Two upright posts, left and right, stand at the front of the frame inside a van's nose. Make them one part; 400 a year.

Heights are from the floor. The foot stands on a steel sole at 597 mm. Level ties of 25 mm square tube are welded to it, centred at 750 and 1,217.5 mm, one running rearward to a second post and one across to the other side. A bar for the nose's lower edge is welded across its front, centred at 647.5 mm. Nothing needs the post above the upper ties, whose top is at 1,230 mm. A display tray's leg is screwed to the outer side at 960 and 1,160 mm with 4.8 mm tapping screws; tray and displays weigh about 2 kg.

If somebody pushes the nose with 200 N near its top, this post and the one behind it share the force. The air inside is filtered but can be damp.

The ties are 25 mm square, so a post of the same section gives flush joints that are easy to jig and weld. I use 25 x 25 x 1.5 mm tube in S235, sawn square to 633 mm. It ends level with the upper tie at 1,230 mm. Bare steel would rust in damp air, so the post is painted once its joints are welded.

Between the ties, 467.5 mm apart, each post takes 100 N and bends in an S. That makes 100 N x 467.5 mm / 2 = 23 N m at the joints. With a section modulus of 970 mm³, rounded corners included, the stress is 24 MPa, so the thin wall is enough.

The tray needs two 3.8 mm pilot holes, 363 and 563 mm above the foot. They go through the outer wall only, and the screws cut their thread there. Both lie between the ties, away from the joints, where the bending is greatest. Turned about its length, the same post serves either side.

The model, in build123d:

```python
"""Nose front post. It lies along x about its middle, with its foot at the -x end; the wall named "top", at +z, is the post's outer side."""

from build123d import *

TUBE = 40
TUBE_WALL = 2
LIGHT_TUBE = 25
LIGHT_WALL = 1.5
RAIL_Z = 530
DECK = RAIL_Z + 1.5 * TUBE
PLATE_T, PILOT = 5, 3.8
CRUSH_SLEEVES = {6: 10, 8: 14}  # thread and outside: a bolt through a tube clamps one wall on a sleeve that passes through the other
NOSE_FLOOR_T = 2
NOSE_FOOT = DECK + NOSE_FLOOR_T + PLATE_T
NOSE_TIES = (750, 1217.5)
DISPLAY_SCREW_Z = (960, 1160)


def rod(d, start, way, length):
    return Solid.make_cylinder(d / 2, length, Plane(start, z_dir=way))


FACES = {"top": (0, 0, 1), "bottom": (0, 0, -1), "near": (0, -1, 0), "far": (0, 1, 0)}


def box_tube(length, w=TUBE, h=TUBE, wall=TUBE_WALL, d=PILOT, bolts=(), **pilots):
    """Box section along x, about its middle. Pilot holes go through the wall that is named, bolt holes through top and bottom."""
    with BuildPart() as tube:
        with BuildSketch(Plane.YZ):
            RectangleRounded(w, h, 2 * wall)
            RectangleRounded(w - 2 * wall, h - 2 * wall, wall, mode=Mode.SUBTRACT)
        extrude(amount=length / 2, both=True)
        for face, spots in pilots.items():
            add([rod(d, (x, 0, 0), FACES[face], max(w, h)) for x in spots], mode=Mode.SUBTRACT)
        for x in bolts:
            add([rod(9, (x, 0, 0), (0, 0, 1), h), rod(CRUSH_SLEEVES[8] + 0.5, (x, 0, 0), (0, 0, -1), h)], mode=Mode.SUBTRACT)
    return tube.part


def light_tube(length, **pilots):
    return box_tube(length, LIGHT_TUBE, LIGHT_TUBE, LIGHT_WALL, **pilots)


NOSE_FRONT_POST = NOSE_TIES[1] + LIGHT_TUBE / 2 - NOSE_FOOT

result = light_tube(NOSE_FRONT_POST, top=[z - NOSE_FOOT - NOSE_FRONT_POST / 2 for z in DISPLAY_SCREW_Z])
```
